- What it is for: the right half of a model rover's deck, with an outstretched solar wing. It only has to look like solar cells.
- Datum: x out from the centreline to the right, y backwards from the middle axle.
- It lies on a flat cover. M3 countersunk screws, heads 6.7 across, go down at (53.5, -97) and (41, 38.5).
- A mast pad, already in place, fills x = 0 to 27.7 from the front edge at y = -102 to y = -45.3. The panel is fitted from the side.
- The left half meets it at x = 0.
- Steering motors rise to 8 below its underside, so nothing may hang down.
- The rover may be 350 wide.
- A child may push any edge with 5 N. Dry, up to 35 °C.
- 10 a year.

A flat PLA print does this in one piece, cells up. The sheet is 2.6 mm thick and the dummy cells stand 0.45 mm proud, each 8.7 x 3.9 mm, so they need no paint or stickers.

The deck half has a notch for the mast pad that is open to the centreline, so it slides in from the side. It stops 0.1 mm short of the centreline to leave a joint.

The wing reaches 150 mm out. Two tabs, 22 and 21 mm wide, hold its front panel to the deck. The rear panel hangs on the front one by two bridges, 16 and 14 mm wide. These are the weak place: 5 N at the rear tip acts about 104 mm away, and 520 N mm on some 34 mm³ gives about 15 MPa. PLA bears that, but the wing is no handle. The inner corners at tabs and bridges are rounded. Two small pegs stand on the deck.

The part in build123d (millimetres):

```python
"""Solar panel right. It is drawn as the left half and mirrored: +x points to the rover's left, so this panel lies at negative x."""

import functools
import math
from build123d import *

CLEAR = 3.3
FRONT_Y = -102
DECK_SCREWS = [(53.5, -97), (41, 38.5)]
PAD_W = 56
PAD_Y = -45
PANEL_T, CELL_H, CELL, CELL_PITCH = 2.6, 0.45, (8.7, 3.9), (9.8, 5)
DECK_X, DECK_Y, WING_X, WING_STEP = 69.5, 57, (78, 150), 10
FRONT_WING_Y, REAR_WING_Y = (FRONT_Y, -83, -10), (96, 74, 0)
WING_TABS, WING_BRIDGES, PEGS = [(-87, -65), (-42, -21)], [(93, 109), (120, 134)], [(39, -90), (16, 39)]
UP = (0, 0, 1)
DOWN = (0, 0, -1)
BASE = (Align.CENTER, Align.CENTER, Align.MIN)
CUT = Mode.SUBTRACT


def rod(places, way, d, length, mode=Mode.ADD):
    with Locations(*[Plane(p, z_dir=way) for p in places]):
        Cylinder(d / 2, length, align=BASE, mode=mode)


def bore(places, way, d, depth, lead_in=0.0):
    rod(places, way, d, depth, CUT)
    if lead_in:
        with Locations(*[Plane(p, z_dir=way) for p in places]):
            Cone(d / 2 + lead_in, d / 2, lead_in, align=BASE, mode=CUT)


def corners(sketch, points):
    return [sketch.vertices().sort_by_distance((*p, 0))[0] for p in points]


def solar_cells():
    """The middles of the cells on the left panel, clear of its edges, screws and pegs."""
    deck = [((i + 0.55) * CELL_PITCH[0], -83 + j * CELL_PITCH[1]) for i in range(7) for j in range(28)]
    deck = [(x, y) for x, y in deck if (x > PAD_W / 2 or y > PAD_Y + 4) and y < min(DECK_Y - 3, 76 - 0.57 * x)
            and all(abs(x - a) > 8.6 or abs(y - b) > 6.3 for a, b in DECK_SCREWS + PEGS)]
    wing = []
    for tip, step, root in (FRONT_WING_Y, REAR_WING_Y):
        way = math.copysign(CELL_PITCH[1], tip - root)
        for i in range(7):
            last = step if i == 6 else tip
            wing += [(WING_X[0] + 6.6 + i * CELL_PITCH[0], root + way * (j + 1.2)) for j in range(int(abs(last - root) / CELL_PITCH[1]) - 1)]
    return deck + wing


@functools.cache
def make_solar_panel_left():
    """Half of the deck with its two wing panels on tabs, all dummies; a wing bears about 10 N at its tip and is no handle."""
    deck = [(0.1, PAD_Y), (PAD_W / 2, PAD_Y), (PAD_W / 2, FRONT_Y), (DECK_X, FRONT_Y), (DECK_X, DECK_Y - 12), (DECK_X - 21, DECK_Y), (0.1, DECK_Y)]
    with BuildPart() as p:
        with BuildSketch() as s:
            Polygon(*deck, align=None)
            fillet(corners(s, [deck[1], deck[3], deck[4], deck[5]]), 4)
            for tip, step, root in (FRONT_WING_Y, REAR_WING_Y):
                wing = [(WING_X[0], root), (WING_X[1], root), (WING_X[1], step), (WING_X[1] - WING_STEP, step), (WING_X[1] - WING_STEP, tip), (WING_X[0], tip)]
                Polygon(*(wing if tip > root else wing[::-1]), align=None)
                fillet(corners(s, wing), 4)
            for y0, y1 in WING_TABS:
                with Locations((DECK_X - 1, y0)):
                    Rectangle(WING_X[0] - DECK_X + 2, y1 - y0, align=Align.MIN)
            for x0, x1 in WING_BRIDGES:
                with Locations((x0, FRONT_WING_Y[2] - 1)):
                    Rectangle(x1 - x0, REAR_WING_Y[2] - FRONT_WING_Y[2] + 2, align=Align.MIN)
            fillet(corners(s, [(x, y) for pair in WING_BRIDGES for x in pair for y in (FRONT_WING_Y[2], REAR_WING_Y[2])]), 2.5)
            fillet(corners(s, [(x, y) for pair in WING_TABS for y in pair for x in (DECK_X, WING_X[0])]), 1.5)
        extrude(amount=PANEL_T)
        chamfer(p.edges().group_by(Axis.Z)[-1], 0.5)
        rod([(x, y, PANEL_T) for x, y in DECK_SCREWS + PEGS], UP, 7.8, CELL_H)
        rod([(x, y, PANEL_T) for x, y in PEGS], UP, 5, 7)
        bore([(x, y, PANEL_T + CELL_H) for x, y in DECK_SCREWS], DOWN, CLEAR, PANEL_T + CELL_H, 1.72)
        with Locations(*[(x, y, PANEL_T) for x, y in solar_cells()]):
            Box(*CELL, CELL_H, align=BASE)
    return p.part


result = make_solar_panel_left().mirror(Plane.YZ)
```
